- Closes one side of a flat electronics box on a spraying drone against rain and rinse water.
- Top and bottom plates: 3 mm thick, held 38 mm apart by metal posts and corner blocks, which carry the load.
- Each plate has three slots for this wall, at 0 and ±85 mm from the wall's middle. Each is 2.3 mm wide, with 24.3 mm of straight length between round ends.
- At either end a sloping corner cover limits the wall's outer face to 121.8 mm from the middle.
- All seams are filled with sealant at assembly.
- Nothing may stand out of the plates' outer faces.
- Needed: 900 a year.

The posts carry the load, so this wall only has to fill a gap and stay put. I rout it from 2 mm phenolic laminate, which needs no tool of its own and doesn't corrode.

Between the plates it is 37.7 mm high, 0.3 mm less than the gap, so the posts and not the wall set the spacing. Three 24 mm tabs on each long edge enter the slots. They stand 2.85 mm proud, just short of the 3 mm plate's outer face. A router leaves a radius in an inside corner, which would hold the wall off the plate, so a 2.2 mm round relief sits beside every tab. The length of 243 mm leaves 0.3 mm for sealant at each corner cover.

CAD program (build123d, mm):

```python
"""Side wall."""

from build123d import *

PLATE_T = 3
THIN_T = 2
BODY_ROOM = 38
WALL_L = 243
TAB_L = 24
TAB_PITCH = 85
TAB_PLAY = 0.3

high = BODY_ROOM - TAB_PLAY
with BuildPart() as wall:
    with BuildSketch():
        Rectangle(WALL_L, high)
        with GridLocations(TAB_PITCH, 0, 3, 1):
            Rectangle(TAB_L, high + 2 * PLATE_T - TAB_PLAY)
            with GridLocations(TAB_L + 2.2, high, 2, 2):
                Circle(1.1, mode=Mode.SUBTRACT)  # reliefs beside the tabs
    extrude(amount=THIN_T)

result = wall.part
```
